Inside a pool robot, water flows outward through a cloth filter bag and then round a motor box to the pump. The bag would be blown against the box and block that path. This part keeps them apart.
- Box: underside at z = 76.5, with ribs down to z = 71.5. Its flange is 127 mm wide and 302 mm long; above z = 84.5 the box is 100 mm wide, with five upright ribs on each side, 2.2 mm proud, about 56 mm apart and reaching from the flange up to z = 156.
- Two bosses for screws end at z = 66.2, on the centreline 112.5 mm each side of the middle.
- The bag's cloth lies from z = 61 down the middle, and 69 mm from the centreline at each side, up past the top of the box.
- Flow 18 m³/h, with at most 2 kPa across the cloth.
- Chlorinated water, no sun. It comes off only for service, downward through an opening 288.6 mm long.
- 8,000 a year.

Only 6 mm are free between the cloth and the box's flange, so the guard is a thin trough: a 2.2 mm floor and 3 mm sides, 134 mm wide at the floor and 286 mm long, from z = 64 up to 160. It leaves about 10 mm of water under the box and 14 mm beside it above the flange. Both ends are open, so water can also leave lengthwise.

Square holes at 15 mm pitch cover floor and sides, 10.5 mm wide in the floor and 7.5 mm in the sides. They open half of the floor's perforated area and a quarter of the sides', and the bars between them are close enough to carry soft cloth. Some 300 holes give 0.024 m², so the water passes at about 0.2 m/s and loses almost no pressure.

It is injection moulded in PP with 30% glass fibre (PP-GF30), which is cheap, light, good enough for pool water out of the sun and about four times as stiff as plain PP. The floor's holes form with the mould's opening, and one slide on each side forms the rest. Two screws hold it to the bosses.

The sides need the glass fibre, the 3 mm and the smaller holes. Above the box's flange each stands free for 75 mm. In plain PP, 2.2 mm thick and with 10.5 mm holes, which leave only 30% of the section, its top would bend in about 18 mm at 2 kPa, and more as PP creeps. The box's ribs would be only about 14 mm away, so it would lie on them and choke the water's path to 2 mm.

As built, half of the section is left at the holes. These soften the side 1.5 times instead of 2.63, so its top bends in by 18 x 1300/5000 x (2.2/3)³ x 1.5/2.63 = 1.1 mm, and the stretch below the flange adds 0.4 mm. The side also tilts until it rests on the flange, 0.7 mm away, which brings its top in by 0.7 x 96/20.5 = 3.3 mm. Even if creep trebles the bend, that makes 3 x 1.5 + 3.3 = 7.8 mm. The ribs are about 12.5 mm away, so almost 5 mm stay open at them and 7 mm between them. Sides of 2.2 mm would not do even in PP-GF30 with the smaller holes: the flange would be 1.5 mm away, and they would come in by 3 x 3.6 + 7 = 18 mm.

CAD program (FreeCAD, mm):

```python
"""Motor guard."""

import math
import FreeCAD as App
import Part
from FreeCAD import Vector

DRAFT = 0.6  # degrees; here only the two open ends have it
SHORT_SCREW = (3.5, 9.5, 6.6, 2.9, 2.8, 3.9)
CLEAR = 5

GUARD_X, GUARD_Y, GUARD_FOOT, GUARD_TOP, GUARD_WALL, GUARD_SCREW_Y = 67, 143, 64, 160, 2.2, 112.5
GUARD_PITCH, GUARD_HOLE = 15, 10.5
GUARD_SIDE, SIDE_HOLE = 3, 7.5  # the sides stand free, so they are thicker than the floor and have smaller holes; PP-GF30


def slope(height, draft=DRAFT):
    return abs(height) * math.tan(math.radians(draft))


def rectangle(half_x, half_y, z):
    return Part.makePolygon([Vector(a * half_x, b * half_y, z) for a, b in ((1, -1), (1, 1), (-1, 1), (-1, -1), (1, -1))])


def guard_body(wall, side=0):
    """The trough's outside; with the thickness of floor and sides, the room inside them."""
    rise = GUARD_TOP + 10 - GUARD_FOOT  # the sides lean out by 1 over this height
    bottom, top = GUARD_FOOT + wall, GUARD_TOP + 10
    x_top = GUARD_X + wall - side + 1 - wall * math.hypot(rise, 1) / rise
    x_bottom = x_top - (top - bottom) / rise
    reach = GUARD_Y + (40 if wall else 20)
    section = Part.makePolygon([Vector(x, -reach, z) for x, z in (
        (x_bottom, bottom), (x_top, top), (-x_top, top), (-x_bottom, bottom), (x_bottom, bottom))])
    body = Part.Face(section).extrude(Vector(0, 2 * reach, 0))
    corners = [e for e in body.Edges
               if abs(e.CenterOfMass.z - bottom) < 0.01 and abs(e.CenterOfMass.x) > 1 and abs(e.CenterOfMass.y) < 1]
    return body.makeFillet(8 - wall, corners)


half, rows = GUARD_HOLE / 2, [(k - 8.5) * GUARD_PITCH for k in range(18)]
screws = [(0, s * GUARD_SCREW_Y) for s in (-1, 1)]
floor = [(x, y) for x in [(k - 3) * GUARD_PITCH for k in range(7)] for y in rows if (x, y) not in screws]
sides = [(y, GUARD_FOOT + 19 + k * GUARD_PITCH) for y in rows for k in range(5)]

guard = guard_body(0).cut(guard_body(GUARD_WALL, GUARD_SIDE))
ends = Part.makeLoft([
    rectangle(2 * GUARD_X, GUARD_Y, GUARD_TOP),
    rectangle(2 * GUARD_X, GUARD_Y - slope(GUARD_TOP - GUARD_FOOT + 1), GUARD_FOOT - 1),
], True, True)
guard = guard.common(ends)

holes = [Part.makeBox(GUARD_HOLE, GUARD_HOLE, 4, Vector(x - half, y - half, GUARD_FOOT - 1)) for x, y in floor]
holes += [Part.makeBox(4 * GUARD_X, SIDE_HOLE, SIDE_HOLE, Vector(-2 * GUARD_X, y - SIDE_HOLE / 2, z - SIDE_HOLE / 2))
          for y, z in sides]
holes += [Part.makeCylinder(SHORT_SCREW[CLEAR] / 2, 4, Vector(x, y, GUARD_FOOT - 1)) for x, y in screws]
guard = guard.cut(holes)

result = guard
Part.show(result)
```
